A delivery robot's sprung drive wheel needs a block that holds its fixed axle and slides up and down.

Datum: axle centre at its shoulder; x inboard, y along travel, z up (mm).
- Axle: 15 diameter, level flats 13 apart, x 0 to 29. It drops out downward for service. A plate 20 × 48 × 8 clamps it from below, with M6 screws at x 10, y ±16.
- Guides: upright 12 mm rods at x 17, y ±50, in bonded ball bushings 21 × 57.
- Springs: 19 outside, round the rods, 56 long between the block and a plate at z 119.
- Stops: rubber rings round the rods, tops at z -19, met after 13 down; a 25 mm buffer at x 12, z 79, 20 to either side of the axle, met after 16 up.
- Load: 190 N upward, 24 outboard of the shoulder; 9 N m about the axle.
- Room: x 0 to 38.
- Indoors; 4,800 a year, one part for both sides.

The wheel's 190 N acts 24 + 17 = 41 mm from the rods, so the two long bushings share 7.8 N m. Their seats must be parallel, and that decides the process. A 6061 extrusion gives the section: a 20 mm web between two 30 mm lobes with 14 mm cores. It is sawn 69 mm long. The axle slot, the clamp threads and both 21.03 mm seats are then cut in one set-up from below.

The seats are 57 mm deep. The 12 mm above them keeps the 14 mm core, which stops the bushing, clears the rod and leaves a land for the spring. Around each bushing 4.5 mm of wall remains.

The slot is 15.1 mm wide and 12.5 mm deep. The flats are 13 mm apart, so the axle stands 0.5 mm proud and the plate clamps it, not the block. The section is symmetrical fore and aft, so a half turn makes it fit the other side.

The model, in build123d:

```python
"""Wheel carrier. The axle's upper flat lies in its slot.

Origin: the middle of the web's underside, which is x 10, y 0, z -6 from the brief's datum; here x points outboard.
ROD_X and CARRIER_X count from the robot's middle, AXLE_Z and CARRIER_Z from the floor.
"""

import math
from build123d import *

SIDES = (1, -1)  # the two ways along y, fore and aft of the axle
UP = (0, 0, 1)
WHEEL_D = 140
AXLE_Z = WHEEL_D / 2
AXLE_D = 15
AXLE_FLATS = 13
ROD_X = 124
ROD_PITCH = 100
CARRIER_X, CARRIER_Z, CARRIER_T, CARRIER_H, CARRIER_FACE = 131, 64, 20, 69, 56  # middle and underside of its web; width of the face for the axle's collar
LOBE_D = 30
LOBE_CORE = 14
BUSHING_L = 57
BUSHING_SEAT = 21.03
CLAMP_HOLES = 32
CLAMP_THREAD_L = 16
AXLE_SLOT = (AXLE_D + 0.1, AXLE_Z + AXLE_FLATS / 2 - CARRIER_Z)
LEAD_IN = 0.5
PITCH = {3: 0.5, 4: 0.7, 5: 0.8, 6: 1, 10: 1.5}


def along(point, way):
    """The place of a round part at point, with its z axis along way."""
    return Plane(point, z_dir=way).location


def at_z(points, z):
    return [(x, y, z) for x, y in points]


def block(xs, ys, zs):
    (x0, x1), (y0, y1), (z0, z1) = sorted(xs), sorted(ys), sorted(zs)
    return Solid.make_box(x1 - x0, y1 - y0, z1 - z0, Plane((x0, y0, z0)))


def peg(point, way, d, length, taper=0):
    """A pin, boss or hole from point along way; with a taper it widens along way."""
    plane = Plane(point, z_dir=way)
    if taper:
        return Solid.make_cone(d / 2, d / 2 + length * math.tan(math.radians(taper)), length, plane)
    return Solid.make_cylinder(d / 2, length, plane)


def tapped(point, way, d, depth):
    """A blind thread with the run-out of its tap drill."""
    core, bottom = (d - PITCH[d]) / 2, depth + 3 * PITCH[d]
    outline = [(0, 0), (d / 2, 0), (d / 2, depth), (core, depth), (core, bottom), (0, bottom + core * math.tan(math.radians(31)))]
    return along(point, way) * Solid.revolve(Face(Wire.make_polygon([(r, 0, z) for r, z in outline])), 360, Axis.Z)


LOBES = [(ROD_X - CARRIER_X, e * ROD_PITCH / 2) for e in SIDES]


def carrier_section():
    """An extrusion: a web for the axle between two cored lobes; x points outward."""
    x, y = LOBES[0]
    half = [(-CARRIER_T / 2, y), (x + LOBE_CORE / 2 + 2, y), (CARRIER_T / 2, CARRIER_FACE / 2)]
    with BuildSketch() as section:
        Polygon(*[(u, -v) for u, v in half], *half[::-1], align=None)
        with Locations(*LOBES):
            Circle(LOBE_D / 2)
        fillet([v for v in section.vertices() if abs(v.Y) < y - 1], 4)
        with Locations(*LOBES):
            Circle(LOBE_CORE / 2, mode=Mode.SUBTRACT)
    return section.sketch


with BuildPart() as carrier:
    extrude(carrier_section(), amount=CARRIER_H)
    add(block((-CARRIER_T, CARRIER_T), (-AXLE_SLOT[0] / 2, AXLE_SLOT[0] / 2), (0, AXLE_SLOT[1])), mode=Mode.SUBTRACT)
    for p in at_z(LOBES, 0):
        add([peg(p, UP, BUSHING_SEAT, BUSHING_L), peg(p, UP, BUSHING_SEAT + 2 * LEAD_IN, LEAD_IN, -45)], mode=Mode.SUBTRACT)
    add([tapped((0, e * CLAMP_HOLES / 2, 0), UP, 6, CLAMP_THREAD_L) for e in SIDES], mode=Mode.SUBTRACT)

result = carrier.part
```
